A print head's pellet hopper stands on a plastic tube beside the motor. One part must hold that tube upright from the motor's flange.

- Datum: the motor's axis, on top of its flange.
- The flange is 102 mm square, with M6 threads at x = 42, y = ±42. The Ø100 motor rises from it.
- The tube is Ø42, upright at x = 78. It passes through and ends 10 mm below the datum. It must come out, and go back, without harm.
- A chute lies 1 mm below the datum under the tube.
- A cover's inner faces are at x = 110 and y = ±57.
- Load: a snagged hose pulls with 100 N, in any direction, 348 mm above the datum.
- 300 a year.

The hose's pull makes a moment of 35 Nm, and it all passes through two screws. I mill the clamp from 6061 in one piece: a 10 mm plate that hugs the motor with two ears, and a collar for the tube. Across the ears' screw holes there are two sections 16.4 mm wide, and 35 Nm bends them with 64 MPa before the holes' own peaks. That leaves room below the alloy's 275 MPa.

The collar is 22 mm high with a 5 mm wall, so it grips a length of tube and not an edge. Its bore is 42.1 mm. A 3 mm slit and one M4 screw close it, which holds the PVC evenly and lets it go again. The slit's lug points away from the motor and ends at x = 109, just inside the cover. Collar and plate meet in 6 mm blends. It is powder coated, with the bore and the M4 thread masked: a coat is at least 0.06 mm thick, so it would take 0.12 mm from the bore, which has only 0.1 mm of play on the tube.

The model, in build123d:

```python
"""Tube clamp. Lies on the motor's flange, at z = 0, under two of its screws. Its slit collar carries the feed tube and the hopper; the tube only dips into the chute.
A pull of 100 N at the inlet gives 10 MPa in the tube and 100 MPa in the ears, and moves the hopper by 9."""

from build123d import *

LEAD = 0.5  # lead-in chamfer
SLIP_PLAY = 0.1
CLEAR = {2.5: 2.9, 3: 3.4, 4: 4.5, 5: 5.5, 6: 6.6, 8: 8.5, 10: 11}
MOTOR_D = 100
MOTOR_FLANGE = 102
MOTOR_SCREWS = 42
FEED_X = 78
FEED_TUBE = (42, 3)
CLAMP_PLATE, CLAMP_BACK, CLAMP_COLLAR = 10, 30, (52, 22)  # the tube clamp's thickness; x where its ears end; its collar: diameter, height
CLAMP_LUG, CLAMP_SLIT, CLAMP_SEAT, CLAMP_BLEND = (31, 22), 3, (8, 9), 6  # reach from the tube's axis, width; the screw's counterbore: diameter, y of its floor


def section(*corners):
    """Half section of a round piece. A corner is (diameter, z), or (diameter, z, chamfer)."""
    points, outline = [Vector(c[0] / 2, c[1]) for c in corners], []
    for k, corner in enumerate(corners):
        neighbours = (points[k - 1], points[(k + 1) % len(points)])
        outline += [points[k] + (n - points[k]).normalized() * corner[2] for n in neighbours] if len(corner) > 2 else [points[k]]
    with BuildSketch(Plane.XZ) as sketch:
        Polygon(*outline, align=None)
    return sketch.sketch


def drill(places, d, depth, point=None):
    """Holes down from each place. With point, the diameter of the drill whose cone ends a blind hole."""
    end = [(point, -depth), (0, -depth - 0.3 * point)] if point else [(0, -depth)]
    hole(places, section((0, 0), (d, 0), *([] if point == d else [(d, -depth)]), *end))


def hole(places, half_section):
    cutter = Solid.revolve(half_section.face(), 360, Axis.Z)
    add([cutter.moved(p if isinstance(p, Location) else Location(p)) for p in places], mode=Mode.SUBTRACT)


def facing_y(x, y, z, way=1):
    return Location((x, y, z), (-90 * way, 0, 0))


CLAMP_EARS = [(MOTOR_SCREWS, side * MOTOR_SCREWS, CLAMP_PLATE) for side in (-1, 1)]
CLAMP_SCREW = facing_y(FEED_X + CLAMP_COLLAR[0] / 2, -CLAMP_SEAT[1], CLAMP_COLLAR[1] / 2, -1)
slit = True

(d, height), (reach, width), corner = CLAMP_COLLAR, CLAMP_LUG, MOTOR_FLANGE / 2
with BuildSketch() as collar:
    with Locations((FEED_X, 0)):
        Circle(d / 2)
        Rectangle(reach, width, align=(Align.MIN, Align.CENTER))
    fillet(collar.vertices().group_by(Axis.X)[0], CLAMP_BLEND)
with BuildPart() as clamp:
    with BuildSketch() as plate:
        Polygon((CLAMP_BACK, -corner), (corner, -corner), (FEED_X, 0), (corner, corner), (CLAMP_BACK, corner), align=None)
        Circle(MOTOR_D / 2 + LEAD, mode=Mode.SUBTRACT)
        fillet(plate.vertices(), 3)
        add(collar.sketch)
        fillet(plate.vertices().filter_by_position(Axis.X, corner + CLAMP_BLEND, FEED_X), CLAMP_BLEND)
    extrude(amount=CLAMP_PLATE)
    extrude(collar.sketch, height)
    bore = FEED_TUBE[0] + SLIP_PLAY
    hole([(FEED_X, 0, height)], section((0, 0), (bore + 2 * LEAD, 0), (bore, -LEAD), (bore, -height), (0, -height)))
    drill(CLAMP_EARS, CLEAR[6], CLAMP_PLATE)
    if slit:
        with Locations((FEED_X, 0)):
            Box(reach, CLAMP_SLIT, height, align=(Align.MIN, Align.CENTER, Align.MIN), mode=Mode.SUBTRACT)
        drill([CLAMP_SCREW * Pos(0, 0, d / 2)], CLAMP_SEAT[0], d / 2)
        drill([CLAMP_SCREW], CLEAR[4], CLAMP_SEAT[1])
        drill([CLAMP_SCREW], 4, d)

result = clamp.part
```
